A jib crane's arm is a square steel tube, 139.7 mm outside with a 6.35 wall and inside corners of 6.35 radius. At the elbow an upright spindle is shrunk through its top and bottom walls in 90 mm bores. Those walls are too thin to take the spindle's forces to the tube's sides alone. Design a reinforcement to lie inside against each wall; one design serves both.

The spindle's axis is the datum. The tube's open end is 86 mm behind it, and the part must go in there before the end is closed. Toward the tip the tube is empty. Spot faces outside, 1 mm deep, leave 5.35 of wall at the bores. All the bores are finished together once the arm is assembled.

The spindle bends the arm in its upright plane with 5.8 kN m: 3,115 N at 1.718 m, plus the arm's own weight. Expect 400,000 lifts. We need 300 a year.

The moment reaches the tube as a push along the arm at the top and an opposite one at the bottom. On the walls alone the bores would bear 5,800 / 0.132 / (90 × 5.35) = 91 MPa. A 10 mm plate under each wall brings that to 5,800 / 0.122 / (90 × 15.35) = 34 MPa.

The plate is laser cut from S355, like the tube, and welded along both long edges to the tube's sides, where the force has to go. It is 125.5 wide, which leaves 0.75 a side to slide it in. The two edges next to the wall are bevelled by 6 to clear the tube's rounded corners.

Behind the spindle it can only reach the open end, at 86. Ahead there is room, so it runs 126, and is 212 long in all. If the welds took the whole 47.5 kN over a 4.2 throat, they would average 47,500 / (2 × 212 × 4.2) = 27 MPa.

The 90 mm hole is finished with the tube's.

The part in OpenSCAD (millimetres):

```openscad
// Arm doubler.

$fn = 96;

IN = 25.4;
ARM_W = 5.5 * IN;
TUBE_WALL = IN / 4;
END_T = 6;
DOUBLER_T = 10;  // inside top and bottom wall, they lead a spindle's forces into the webs
DOUBLER_PLAY = 1.5;
DOUBLER_BEVEL = 6;
DOUBLER_NOSE = 40;  // so much longer ahead of the spindle than behind it
ARM_TAIL = 92;
ELBOW_HOLE = 90;  // in the arm, which sits on the spindle's head
ARM_START = END_T - ARM_TAIL;

eps = 0.1;

module profile() {
    w = ARM_W - 2 * TUBE_WALL - DOUBLER_PLAY;
    polygon([
        [-w / 2, -DOUBLER_T],
        [w / 2, -DOUBLER_T],
        [w / 2, -DOUBLER_BEVEL],
        [w / 2 - DOUBLER_BEVEL, 0],
        [-w / 2 + DOUBLER_BEVEL, 0],
        [-w / 2, -DOUBLER_BEVEL]
    ]);
}

module plate() {
    difference() {
        translate([ARM_START, 0, 0])
            rotate([90, 0, 90])
                linear_extrude(DOUBLER_NOSE - 2 * ARM_START)
                    profile();
        translate([0, 0, -DOUBLER_T - eps])
            cylinder(d = ELBOW_HOLE, h = DOUBLER_T + 2 * eps);
    }
}

plate();
```
